The cutting head of a large gear hobbing machine is raised and lowered by a screw that hangs inside the column. Distances are from the middle of its worm wheel, downward unless stated.

- The worm wheel has a 40 mm bore, a hub 50 mm long and a 12 mm keyway. An M40×1.5 locknut, 11 mm high, sits on top of it.
- Two thrust bearings, 40 mm bore and 19 mm high, take the load: one from 25 to 44 mm, right under the wheel, and one from 125 to 144 mm, which takes upward thrust.
- Between them a fixed bronze bush, 40.06 mm bore, holds the screw sideways from 44 to 90 mm.
- The bronze nut has a Tr70×10 thread and works between 630 and 1397 mm.
- Thrust 40 kN either way, 70 kN if the feed jams; up to 32 rpm.
- Oil runs down from above. There is no bearing at the lower end.
- 20 needed a year.

The screw hangs from its upper end, so everything that locates it sits on a 40 mm journal: wheel, two thrust bearings, bush and locknut. The bush takes the worm's side push, which thrust bearings cannot; the journal, at 40.01 mm, has 0.05 mm of play in it. The step from 70 to 40 mm at 144 mm is the shoulder for the lower bearing. The first 9.5 mm above it is a press fit for that bearing's washer; the rest is a lighter fit, so the wheel can be put on from above.

When the head is lifted, the load hangs on the locknut's thread. Its core is 38.2 mm, so 70 kN is 61 MPa. When the head is pushed down, the screw is a strut about 1200 mm long. With a 59 mm thread core it would buckle at some 850 kN, so it needs no lower bearing.

The thread runs from 400 to 1440 mm, 43 mm past the nut's lowest place. C45 is strong enough unhardened and runs well in bronze. The screw is turned and threaded from one bar on the heavy lathe, then keyseated, and its journal is ground.

The model, in build123d:

```python
"""Vertical screw. z = 0 is the middle of the worm wheel and z points up, so places below it are negative."""

from collections import namedtuple
from math import acos, atan2, cos, degrees, dist, radians, sin, sqrt
from build123d import *

X, Y, Z = Vector(1, 0, 0), Vector(0, 1, 0), Vector(0, 0, 1)
HERE, CUT, SIDES = Location(), Mode.SUBTRACT, (-1, 1)


def both(half, middle=0):
    return middle - half, middle + half


def polar(radius, angle):
    return radius * cos(radians(angle)), radius * sin(radians(angle))


def facing(way, x=0, y=0, z=0):
    """A place whose z axis points along way; on a wall its y axis points up."""
    return Plane((x, y, z), x_dir=X if abs(way.Z) > 0.99 else Z.cross(way), z_dir=way).location


Bevel = namedtuple("Bevel", "module face front back hub bore")
Shaft = namedtuple("Shaft", "line d ends walls hubs")  # walls: (face, outward), hubs: (piece, station, way), all along the line
KEY = {35: (10, 8, 5, 3.3), 38: (10, 8, 5, 3.3), 40: (12, 8, 5, 3.3), 42: (12, 8, 5, 3.3), 50: (14, 9, 5.5, 3.8), 65: (18, 11, 7, 4.4), 80: (22, 14, 9, 5.4)}  # DIN 6885
BEARING = {"6208": (40, 80, 18), "6308": (40, 90, 23), "6210": (50, 90, 20), "6016": (80, 125, 22), "32016": (80, 125, 29), "32018": (90, 140, 32)}
THRUST_H = 19
K5 = 0.01
M6 = 0.024
P9 = -0.03
DRIVE_BEVEL, FEED_BEVEL = Bevel(6, 30, 54, 110, 84, 50), Bevel(5, 25, 45, 90, 70, 40)
GEAR_M, GEAR_W, GEAR_OFF = 4, 40, 40  # change gears: module, width, distance from their wall
WORM_M = 5
WORM_D = 80
WHEEL_TEETH = 30
WHEEL_HUB = 50
WORM_CENTRES = (WORM_D + WORM_M * WHEEL_TEETH) / 2
INDEX_M = 10
INDEX_D = 140
INDEX_TEETH = 120
SCREW_D = 70
SCREW_KEY = 45
DOG_H = 10
DOG_THROW = 12
FEED_SQUARE = (24, 28)
SWIVEL_SQUARE = (17, 25)
FLYWHEEL_W = 90
HEIGHT = 3170
BACK = -1090
BED_END = 2340
BED_Y = 420
BED_H = 750
DRIVE_WALL, THRUST_WALL, WORM_RIB = -460, (344, 394), -80  # faces of inner walls
COLUMN_TOP = 2800
COLUMN_Y = (380, 345)
CAP_TOP = 3005
CAP_LID_T = 25
SPLINE_X, OUTSIDE_X, OUTSIDE_Y, TOP_Z = -325, -220, -540, 2925  # the two upright shafts, and the worm shaft in the cap
SCREW_AT = (OUTSIDE_X + WORM_CENTRES, 100)
BEVEL_BOX_FRONT = -634
NECK_Z = 2770
CASE_X = (BACK, -60)
CASE_Y = (-860, -440)
CASE_SHELVES = (600, 985)
BOX_X = (CASE_X[1], 440)
BOX_Y = (-850, -BED_Y)
BOX_RIB = 180
TABLE_X = 815
SADDLE_AT = Pos(TABLE_X, 0, BED_H)
JOURNAL_D = 300
INDEX_Y, INDEX_Z = -(INDEX_D + INDEX_M * INDEX_TEETH) / 2, 75
RADIAL_Y = -185
SUPPORT_Z = (310, 1625)
LIFT_X = 670
CRANK_Z = 880
CRANK_FACE = -262
HOB_Z = 1675
HEAD_TILT = -3.5
SLIDE_AT = Pos(0, 0, HOB_Z)
HEAD_AT = SLIDE_AT * Rot(HEAD_TILT, 0, 0)
BRACKET_WALLS = (-195, 30)
SWIVEL_X = 31
SWIVEL_TEETH = 72
SWIVEL_SHAFT_D = 25
SPIGOT_D = 240
SWIVEL_WORM_Z = (WORM_D + WORM_M * SWIVEL_TEETH) / 2
REDUCER_AT = facing(Y, SWIVEL_X, 560, SWIVEL_WORM_Z)
SWIVEL_BORE = (-95, REDUCER_AT.position.Y)
HOB_X = 400
PINION_X = 160
SPINDLE_AXIS, PINION_AXIS = facing(Y, HOB_X), facing(Y, PINION_X)
DRUM_FLOOR = 590
DRUM_NECK = 930
PINION_SEATS = (-DRIVE_BEVEL.back - BEARING["6308"][2], DRUM_FLOOR - 28)
NOSE_Y = 260
SPINDLE_END = 850
GEAR_Y = (680, 740)
DRIVE_Z, DRIVE_STEP, FEED_Z, LINK_Y, CROSS_X, DIFF_X = 600, 240, 490, -740, 300, -890
TABLE_DRIVE_Z = BED_H + INDEX_Z
TAKE_OFF_Z = TABLE_DRIVE_Z - WORM_CENTRES
TAKE_OFF_X = OUTSIDE_X - sqrt(DRIVE_STEP**2 - (TAKE_OFF_Z - FEED_Z) ** 2)
CAGE_IN = 72
CAGE_WALL = 25
CAGE_END = 110
CAGE_HUB_D = 80
SUN_HUB_D = 65
CAGE_NECK_L = 30
LEAD_X, LEAD_Z = DIFF_X + CAGE_END + CAGE_WALL + CAGE_NECK_L + WHEEL_HUB / 2, DRIVE_Z - WORM_CENTRES
RADIAL_Z = FEED_Z + WORM_CENTRES
SCREW_SHOULDERS = {"Vertical screw": COLUMN_TOP - THRUST_H - TOP_Z, "Radial screw": CROSS_X - THRUST_WALL[1] - THRUST_H}
PULLEY_X = BACK - 108
MUFF_X = 10
CLUTCH_Z = 1002
CLUTCH_HUB_L = 70
PILOT_Z = 39
STUD_R = GEAR_M * (48 + 80) / 2
QUADRANT_FORK = 50
QUADRANT_ARMS = [HERE, Rot(0, 0, QUADRANT_FORK)]
IDLER_R = polar(STUD_R, QUADRANT_FORK)[0] + sqrt(DRIVE_STEP**2 - polar(STUD_R, QUADRANT_FORK)[1] ** 2)


def quadrant_place(pivot, driver, radius, reach):
    """A quadrant on its driven shaft, swung until its stud at radius stands reach from the driving shaft."""
    to = (pivot.inverse() * Pos(*driver)).position
    span = dist((0, 0), (to.X, to.Y))
    return pivot * Rot(0, 0, degrees(atan2(to.Y, to.X) + acos((span**2 + radius**2 - reach**2) / (2 * span * radius))))


INDEX_QUADRANT = quadrant_place(facing(-X, BACK, INDEX_Y, TABLE_DRIVE_Z), (BACK, -DRIVE_STEP, DRIVE_Z), STUD_R, DRIVE_STEP)
LEAD_QUADRANT = quadrant_place(facing(-Y, LEAD_X, CASE_Y[0], LEAD_Z), (OUTSIDE_X, CASE_Y[0], FEED_Z), IDLER_R, GEAR_M * 48 + 15)
END_PLANES = [BACK - GEAR_OFF - k * GEAR_W for k in range(3)]
FRONT_PLANES = [CASE_Y[0] - GEAR_OFF - k * GEAR_W for k in range(3)]
SPEED_PLANE, FEED_PLANE = END_PLANES[2] - 10, FRONT_PLANES[2] - 20
IDLER_POST_AT = facing(-Y, -112, CASE_Y[0], 780)
IDLER_POST = (50, FRONT_PLANES[1] - FEED_PLANE)
IDLER_ARM_AT = IDLER_POST_AT * Rot(0, 0, 114) * Pos(-150, 0, IDLER_POST[1])
RADIAL_SQUARE = (24, 20)
DRIVE_TIP, FEED_TIP = DRIVE_BEVEL.front - 7, FEED_BEVEL.front - 7  # from a bevel's apex to the end of its shaft
SHAFTS = {
    "Input shaft": Shaft(facing(X, 0, DRIVE_STEP, DRIVE_Z), 50, (SPEED_PLANE - GEAR_W, DRIVE_WALL), [(BACK, -1), (DRIVE_WALL, 1)],
                         [("Input pulley", PULLEY_X, 1), ("Speed gear 46", SPEED_PLANE, -1)]),
    "Main shaft": Shaft(facing(X, 0, 0, DRIVE_Z), 50, (SPEED_PLANE - GEAR_W, SPLINE_X - DRIVE_TIP), [(BACK, -1), (DRIVE_WALL, 1)],
                        [("Speed gear 74", SPEED_PLANE, -1), ("Speed gear 60", DIFF_X - CAGE_IN - CAGE_WALL - 1, -1), ("Drive bevel", SPLINE_X, -1)]),
    "Spline shaft": Shaft(facing(Z, SPLINE_X), 50, (DRIVE_Z + DRIVE_TIP, HEIGHT - 20), [(BED_H, -1), (CAP_TOP + CAP_LID_T, 1)],
                          [("Drive bevel", DRIVE_Z, 1), ("Sliding bevel", HOB_Z, 1), ("Flywheel", HEIGHT - 20 - FLYWHEEL_W, 1)]),
    "Head shaft": Shaft(SLIDE_AT * facing(X), 50, (SPLINE_X + DRIVE_TIP, PINION_X - DRIVE_TIP), list(zip(BRACKET_WALLS, SIDES)),
                        [("Drive bevel", SPLINE_X, 1), ("Drive bevel", PINION_X, -1)]),
    "Pinion shaft": Shaft(HEAD_AT * PINION_AXIS, 50, (PINION_SEATS[0] - 2, DRUM_NECK + 30 + FLYWHEEL_W), [(DRUM_NECK, 1)],
                          [("Drive bevel", 0, -1), ("Pinion shaft", 0, 1), ("Flywheel", DRUM_NECK + 30, 1)]),
    "Hob spindle": Shaft(HEAD_AT * SPINDLE_AXIS, 80, (NOSE_Y, SPINDLE_END), [], [("Spindle gear", GEAR_Y[0], 1)]),
    "Sun bevel": Shaft(facing(X, 0, -DRIVE_STEP, DRIVE_Z), SUN_HUB_D, None, [],
                       [("Differential gear", DIFF_X - CAGE_IN - CAGE_WALL - 1, -1), ("Sun bevel", DIFF_X, -1)]),
    "Cage": Shaft(facing(X, 0, -DRIVE_STEP, DRIVE_Z), CAGE_HUB_D, None, [], [("Cage wheel", LEAD_X, 1)]),
    "Front planet": Shaft(facing(-Y, DIFF_X, -DRIVE_STEP, DRIVE_Z), 40, None, [], [("Planet bevel", 0, 1)]),
    "Rear planet": Shaft(facing(Y, DIFF_X, -DRIVE_STEP, DRIVE_Z), 40, None, [], [("Planet bevel", 0, 1)]),
    "Differential shaft": Shaft(facing(X, 0, -DRIVE_STEP, DRIVE_Z), 40, (END_PLANES[2], DRIVE_WALL), [(BACK, -1), (DRIVE_WALL, 1)],
                                [("Feed bevel", DIFF_X, 1), ("Change gear 48", END_PLANES[1], -1)]),
    "Index stud": Shaft(INDEX_QUADRANT * Pos(STUD_R, 0), 40, None, [], [("Change gear 48", GEAR_OFF, 1), ("Change gear 72", GEAR_OFF + GEAR_W, 1)]),
    "Index shaft": Shaft(facing(X, 0, INDEX_Y, TABLE_DRIVE_Z), 40, (END_PLANES[1], MUFF_X - 1), list(zip(CASE_X, SIDES)),
                         [("Change gear 80", END_PLANES[0], -1), ("Feed worm", TAKE_OFF_X, 1), ("Index worm", TABLE_X, 1)]),
    "Table": Shaft(SADDLE_AT, JOURNAL_D, None, [], [("Index wheel", INDEX_Z, 1)]),
    "Take-off shaft": Shaft(facing(Y, TAKE_OFF_X, 0, TAKE_OFF_Z), 40, (FEED_PLANE - GEAR_W - 6 - FEED_SQUARE[1], CASE_Y[1]), list(zip(CASE_Y, SIDES)),
                            [("Clutch wheel", INDEX_Y, -1), ("Clutch sleeve", INDEX_Y - WHEEL_HUB / 2 - DOG_THROW, -1),
                             ("Change gear 72", FEED_PLANE, -1)]),
    "Feed idler": Shaft(IDLER_ARM_AT, 40, None, [], [("Gear spacer", GEAR_OFF, 1), ("Change gear 48", GEAR_OFF + GEAR_W, 1)]),
    "Lead idler": Shaft(LEAD_QUADRANT * Pos(IDLER_R, 0), 40, None, [], [("Gear spacer", GEAR_OFF, 1), ("Change gear 48", GEAR_OFF + GEAR_W, 1)]),
    "Lead stud": Shaft(LEAD_QUADRANT * QUADRANT_ARMS[1] * Pos(STUD_R, 0), 40, None, [],
                       [("Change gear 80", GEAR_OFF, 1), ("Change gear 72", GEAR_OFF + GEAR_W, 1)]),
    "Lead shaft": Shaft(facing(Y, LEAD_X, 0, LEAD_Z), 40, (FRONT_PLANES[1], BED_Y), [(CASE_Y[0], -1), (BED_Y, 1)],
                        [("Change gear 48", FRONT_PLANES[0], -1), ("Feed worm", -DRIVE_STEP, 1)]),
    "Feed shaft": Shaft(facing(Y, OUTSIDE_X, 0, FEED_Z), 40, (FEED_PLANE - GEAR_W, BED_Y + 85), [(CASE_Y[0], -1), (BED_Y, 1)],
                        [("Change gear 48", FEED_PLANE, -1), ("Feed bevel", OUTSIDE_Y, -1), ("Feed bevel", LINK_Y, -1), ("Change gear 48", FRONT_PLANES[1], -1)]),
    "Stub shaft": Shaft(facing(Z, OUTSIDE_X, OUTSIDE_Y), 40, (FEED_Z + FEED_TIP, CLUTCH_Z + PILOT_Z - 2), list(zip(CASE_SHELVES, SIDES)),
                        [("Feed bevel", FEED_Z, 1)]),
    "Outside shaft": Shaft(facing(Z, OUTSIDE_X, OUTSIDE_Y), 40, (CLUTCH_Z + PILOT_Z + 1, TOP_Z - FEED_TIP), [(NECK_Z, -1)],
                           [("Feed bevel", TOP_Z, -1), ("Clutch sleeve", CLUTCH_Z + CLUTCH_HUB_L - DOG_H, 1)]),
    "Top shaft": Shaft(facing(Y, OUTSIDE_X, 0, TOP_Z), 40, (BEVEL_BOX_FRONT - 20, COLUMN_Y[1]), list(zip(both(COLUMN_Y[1]), SIDES)),
                       [("Feed bevel", OUTSIDE_Y, -1), ("Feed worm", SCREW_AT[1], 1)]),
    "Vertical screw": Shaft(facing(Z, *SCREW_AT, TOP_Z), 40, (-1440, 40), [], [("Screw wheel", 0, 1)]),
    "Link shaft": Shaft(facing(X, 0, LINK_Y, FEED_Z), 40, (OUTSIDE_X + FEED_TIP, CROSS_X - FEED_TIP), [(BOX_X[0], -1), (BOX_RIB, 1)],
                        [("Feed bevel", OUTSIDE_X, 1), ("Feed bevel", CROSS_X, -1)]),
    "Cross shaft": Shaft(facing(Y, CROSS_X, 0, FEED_Z), 40, (BOX_Y[0] - 55 - RADIAL_SQUARE[1], WORM_RIB), [(BOX_Y[0], -1), (WORM_RIB, 1)],
                         [("Clutch bevel", LINK_Y, 1), ("Clutch sleeve", LINK_Y + FEED_BEVEL.back + DOG_THROW, 1), ("Feed worm", RADIAL_Y, 1)]),
    "Radial screw": Shaft(facing(-X, CROSS_X, RADIAL_Y, RADIAL_Z), 40, (CROSS_X - BED_END - 10, 40), [], [("Screw wheel", 0, 1)]),
    "Head swivel": Shaft(HEAD_AT * facing(X), SPIGOT_D, None, [], [("Swivel wheel", SWIVEL_X, 1)]),
    "Swivel shaft": Shaft(SLIDE_AT * facing(Y, SWIVEL_X, 0, SWIVEL_WORM_Z), SWIVEL_SHAFT_D, (-90, SWIVEL_BORE[1] + 2 + SWIVEL_SQUARE[1]), [],
                          [("Swivel worm", 0, 1)]),
    "Lift screw": Shaft(SADDLE_AT * facing(Z, LIFT_X), 40, (CRANK_Z + FEED_TIP, SUPPORT_Z[1] + 12), [], [("Feed bevel", CRANK_Z, 1)]),
    "Crank shaft": Shaft(SADDLE_AT * facing(Y, LIFT_X, 0, CRANK_Z), 40, (CRANK_FACE - 55, -FEED_TIP), [], [("Feed bevel", 0, -1)]),
}


def outline(corners, plane=Plane.XY):
    """A sketch through corners (u, v) or (u, v, radius)."""
    with BuildSketch(plane) as sketch:
        with BuildLine():
            Polyline(*[c[:2] for c in corners], close=True)
        make_face()
        for u, v, radius in (c for c in corners if len(c) == 3):
            fillet(sketch.vertices().sort_by_distance((u, v, 0))[0], radius)
    return sketch.sketch


def turned(corners, at=HERE, mode=Mode.ADD):
    """An outline in (radius, z), revolved about the z axis of a place."""
    add(Solid.revolve(outline(corners, Plane.XZ).face(), 360, Axis.Z).moved(at), mode=mode)


def stepped(*steps, start=0, hole=0, edge=1):
    """A turned piece of steps (diameter, up to z), chamfered at both ends."""
    corners, z = [(hole / 2, start), (steps[0][0] / 2 - edge, start)], start + edge
    for d, end in steps:
        corners += [(d / 2, z), (d / 2, end)]
        z = end
    corners[-1:] = [(d / 2, z - edge), (d / 2 - edge, z), (hole / 2, z)]
    turned(corners)


def keyseat(d, middle, length, key=None):
    width, height, depth, _ = key or KEY[d]
    with BuildSketch(Plane.YZ.offset(d / 2 - depth)) as seat:
        with Locations((0, middle)):
            SlotOverall(length, width + P9, rotation=90)
    extrude(seat.sketch, height, mode=CUT)


(start, end), shoulder = SHAFTS["Vertical screw"].ends, SCREW_SHOULDERS["Vertical screw"]
with BuildPart() as screw:
    stepped((SCREW_D, shoulder), (40 + M6, shoulder + THRUST_H / 2), (40 + K5, end), start=start)
    keyseat(40, 0, SCREW_KEY)

result = screw.part
```
